Fingers turn this handle to open the drain cock under a compressed-air filter, and it also stops the cock at the end of its travel. It fits on the cock's M6 × 1 screw, whose end is 6 mm round with flats 4 mm apart, 1.5 mm long, and is riveted over; taking the outer face of the cock's fixed body as datum, the handle's underside is 4 mm out when shut and lies on that face when open. The body is 14 mm across and stands 4.5 mm proud of the bowl, which the handle must not touch; at 25 bar the water pushes back on the screw with 91 N as it is opened, the place is wet and oily, and 3,000 handles are needed each year.

A small flat handle at 3,000 a year needs no press tool. I laser-cut it from 1.5 mm S355, the length of the screw's flats, then bend it and zinc-plate it against the wet.

It is 32 mm long. Opening against 91 N takes roughly 0.2 × 91 × 6 = 109 N mm, or about 3.4 N at each end, before seal friction.

Four tabs, two at each end, give the fingers 4.5 mm of height to push on. They point toward the bowl, and their inner corners turn 9.3 mm from the axis, so they pass the 14 mm body with 2 mm to spare. Fully open, they still clear the bowl by 1.5 mm. A 4.5 mm tab leaves 1.75 mm straight beyond the bend; at 4 mm that would be 1.25 mm, less than the sheet's thickness, and hard to bend.

Between the tabs the strip is 7 mm wide. The hole, 6.1 mm with flats 4.1 mm apart, lies there, well away from the bends.

The part in FreeCAD (millimetres):

```python
"""Drain wing.

z = 0 is the face away from the cock's body, and +z points toward the bowl;
the face at z = 1.5 is the one that lies on the body when the cock is open.
"""

import math

import FreeCAD as App
import Part
from FreeCAD import Vector

WING_HOLE = (6.1, 4.1)
WING_L, WING_W, WING_T, WING_TAB, WING_TAB_H, WING_BEND, WING_WAIST = 32, 12.5, 1.5, 8, 4.5, 1.25, 7  # tabs of 4 leave too short a leg beyond the bend


def rounded_bar(width, z, radius):
    """Bar along X, standing on z, with its two long bottom edges rounded."""
    bar = Part.makeBox(WING_L, width, WING_TAB_H, Vector(-WING_L / 2, -width / 2, z))
    edges = [e for e in bar.Edges
             if abs(e.CenterOfMass.z - z) < 0.01 and abs(e.CenterOfMass.y) > 0.01]
    return bar.makeFillet(radius, edges)


channel = rounded_bar(WING_W, 0, WING_BEND + WING_T)
wing = channel.cut(rounded_bar(WING_W - 2 * WING_T, WING_T, WING_BEND))

for y in (-WING_WAIST, WING_WAIST):
    length = WING_L - 2 * WING_TAB
    wing = wing.cut(Part.makeBox(length, WING_WAIST, 4 * WING_TAB_H,
                                 Vector(-length / 2, y - WING_WAIST / 2, -2 * WING_TAB_H)))

# round hole with two flats
r = WING_HOLE[0] / 2
y = WING_HOLE[1] / 2
x = math.sqrt(r**2 - y**2)
hole = Part.Wire([
    Part.LineSegment(Vector(-x, -y, 0), Vector(x, -y, 0)).toShape(),
    Part.Arc(Vector(x, -y, 0), Vector(r, 0, 0), Vector(x, y, 0)).toShape(),
    Part.LineSegment(Vector(x, y, 0), Vector(-x, y, 0)).toShape(),
    Part.Arc(Vector(-x, y, 0), Vector(-r, 0, 0), Vector(-x, -y, 0)).toShape(),
])
wing = wing.cut(Part.Face(hole).extrude(Vector(0, 0, WING_T)))

result = wing.removeSplitter()
Part.show(result)
```
